- Joins a folding rotor arm to a drone's two frame plates; 300 a year, outdoors.
- Datum: arm axis at the joint face; x outward along the arm, y across, z up. The arm rises 7° from the plates.
- Plates: inner faces 48 mm apart, centred on the datum; M4 clearance holes 87 and 124 mm inboard, 7 mm either side.
- Hinge pin along y at z = -34: 10 mm journal from y = -13 to -8.5, 8 mm shank to y = 10.
- On it: a 12 mm wide arm eye, a 1 mm lining each side, and at -y a 1.5 mm plate that must not turn.
- 12 mm disc springs bear at y = 10.5 with 1,600 N.
- The arm folds 80° down; its heel then needs a stop 8.3 mm behind the pin's axis.
- M8 lock screw at x = 14, into the arm's top at z = 27.4.
- Three leads pass through in a 22 mm bung.
- Thrust: 81 N up at x = 428.

Thrust presses the arm against the end face above the pin, so I make that face and the fork one solid piece, milled from 6061-T6. It is 26 mm wide. A 15.8 mm slot takes eye, linings and plate, leaving cheeks of 4.2 and 6 mm; the thicker one has the 2.5 mm deep spring seat. The slot's flat back keeps the plate from turning and stops the heel.

Inboard, the load is bending: 81 N x 0.51 m = 41 N m. Two 3 mm chords, 45 mm apart, carry it as 920 N each, or 12 MPa. Shear bends them by another 36 MPa or so. The space between is open except for 10 mm posts, which give the M4 threads their 9 mm depth. A 22 mm bore through the posts takes bung and leads. A 5 mm tongue reaches over the arm for the lock screw.

The part in build123d (millimetres):

```python
"""Arm root."""

import math
from build123d import *

def sin(degrees):
    return math.sin(math.radians(degrees))


def cos(degrees):
    return math.cos(math.radians(degrees))


def tan(degrees):
    return math.tan(math.radians(degrees))


def facing(point, normal):
    """A place whose z axis points along the normal: the mouth of a hole, or the seat of a screw's head."""
    return Plane(point, z_dir=normal).location


UP = (Align.CENTER, Align.CENTER, Align.MIN)
DOWN = (Align.CENTER, Align.CENTER, Align.MAX)
PITCH = {3: 0.5, 4: 0.7, 5: 0.8, 6: 1, 8: 1.25}
TAP_DRILL = {3: 2.5, 4: 3.3, 5: 4.2, 6: 5, 8: 6.8}
FOLD_R = 275
DIHEDRAL = 7
NOTCH_R = 3
ROOT_H = 48
ROOT_W, ROOT_START, ROOT_POST, ROOT_CHORD, ROOT_BORE, ROOT_FILLET = 26, 146, 10, 3, 22, 4.5
ROOT_SCREW_R, ROOT_SCREW_Y, ROOT_TAP = (151, 188), 7, 9
ROOT_SCREWS = [(r, s * ROOT_SCREW_Y) for r in ROOT_SCREW_R for s in (-1, 1)]
PIN_Z = -34
PIN_D = 8
LUG_R = 8
LUG_W = 12
FORK_BACK = 8.3
FORK_ROOF = -22
FORK_HEEL = 14
FORK_RAMP = 26
JOURNAL_D = 10
SPRING_SEAT = (12.5, 2.5)
LINING_T = 1
THRUST_T = 1.5
THRUST_PLAY = 0.3
SHOULDER_Y, SPRING_Y = -LUG_W / 2 - LINING_T - THRUST_T, ROOT_W / 2 - SPRING_SEAT[1]
FORK_Y = (SHOULDER_Y - THRUST_PLAY, LUG_W / 2 + LINING_T)
TONGUE_Z, TONGUE_T, TONGUE_L, HEAD_L = 27.5, 5, 25, 11
LOCK_X = 14
LOCK_HOLE = 8.4
LEVEL = Rot(0, DIHEDRAL, 0) * Pos(-FOLD_R, 0, 0)  # the body's radial frame, seen from the arm


def turned(outline):
    """A solid of revolution about z, from (radius, z) corners."""
    with BuildPart() as solid:
        with BuildSketch(Plane.XZ):
            Polygon(*outline, align=None)
        revolve(axis=Axis.Z)
    return solid.part


def tap_drill_depth(m, depth):
    return depth + 3 * PITCH[m]


def tapped(m, depth):
    """A blind tapped hole, from z = 0 down."""
    core, deep = TAP_DRILL[m] / 2, tap_drill_depth(m, depth)
    return turned([(0, 0), (0, -deep - core / tan(59)), (core, -deep), (core, -depth), (m / 2, -depth), (m / 2, 0)])


def corners(sketch, *points):
    return [sketch.vertices().sort_by_distance((*p, 0))[0] for p in points]


def level(r, z):
    """A point at radius r and z above the body's centre, as (x, z) of the arm's frame."""
    p = (LEVEL * Pos(r, 0, z)).position
    return p.X, p.Z


def root_outline():
    half, foot = ROOT_H / 2, PIN_Z - LUG_R
    head = (-HEAD_L, (half + HEAD_L * sin(DIHEDRAL)) / cos(DIHEDRAL))
    ramp, heel, lug_top = level(FOLD_R - FORK_RAMP, -half), (-FORK_HEEL, foot), (0, PIN_Z + LUG_R)
    with BuildSketch() as side:
        Polygon(level(ROOT_START, -half), ramp, heel, (0, foot), (0, TONGUE_Z), (TONGUE_L, TONGUE_Z), (TONGUE_L, TONGUE_Z + TONGUE_T),
                (-HEAD_L, TONGUE_Z + TONGUE_T), head, level(ROOT_START, half), align=None)
        with Locations((0, PIN_Z)):
            Circle(LUG_R)
        fillet(corners(side, ramp, lug_top, (0, TONGUE_Z), head), ROOT_FILLET)
        fillet(corners(side, heel), LUG_R)
        fillet(corners(side, (-HEAD_L, TONGUE_Z + TONGUE_T), (TONGUE_L, TONGUE_Z + TONGUE_T)), 1.5)
    return side.sketch


def root_windows():
    spans = [(ROOT_SCREW_R[0] + ROOT_POST / 2, ROOT_SCREW_R[1] - ROOT_POST / 2), (ROOT_SCREW_R[1] + ROOT_POST / 2, FOLD_R - HEAD_L - 2)]
    with BuildSketch() as windows:
        for start, end in spans:
            with Locations(level((start + end) / 2, 0)):
                RectangleRounded(end - start, ROOT_H - 2 * ROOT_CHORD, 2 * ROOT_FILLET, rotation=-DIHEDRAL)
    return windows.sketch


def fork_slot():
    """Seen along the arm, as (y, z)."""
    with BuildSketch() as slot:
        with Locations((FORK_Y[0], FORK_ROOF)):
            RectangleRounded(FORK_Y[1] - FORK_Y[0], 5 * LUG_R, NOTCH_R + 0.2, align=(Align.MIN, Align.MAX))
    return slot.sketch


ROOT_TAPS = [LEVEL * facing((r, y, s * ROOT_H / 2), (0, 0, s)) for s in (1, -1) for r, y in ROOT_SCREWS]
ROOT_MOUTH = LEVEL * facing((ROOT_START, 0, 0), (-1, 0, 0))
LOCK = Pos(LOCK_X, 0, TONGUE_Z + TONGUE_T)

with BuildPart() as root:
    with BuildSketch(Plane.XZ):
        add(root_outline())
        add(root_windows(), mode=Mode.SUBTRACT)
        with Locations((0, PIN_Z)):
            Circle(PIN_D / 2, mode=Mode.SUBTRACT)
    extrude(amount=ROOT_W / 2, both=True)
    with BuildSketch(Plane.YZ.offset(-FORK_BACK)):
        add(fork_slot())
    extrude(amount=3 * LUG_R, mode=Mode.SUBTRACT)
    with Locations(ROOT_MOUTH):
        Cylinder(ROOT_BORE / 2, FOLD_R - ROOT_START + 5, align=DOWN, mode=Mode.SUBTRACT)
    with Locations(*ROOT_TAPS):
        add(tapped(4, ROOT_TAP), mode=Mode.SUBTRACT)
    with Locations(LOCK):
        Cylinder(LOCK_HOLE / 2, TONGUE_T, align=DOWN, mode=Mode.SUBTRACT)
    with Locations(facing((0, 0, PIN_Z), (0, -1, 0))):
        Cylinder(JOURNAL_D / 2, ROOT_W, align=UP, mode=Mode.SUBTRACT)
    with Locations(facing((0, SPRING_Y, PIN_Z), (0, 1, 0))):
        Cylinder(SPRING_SEAT[0] / 2, SPRING_SEAT[1], align=UP, mode=Mode.SUBTRACT)

result = root.part
```
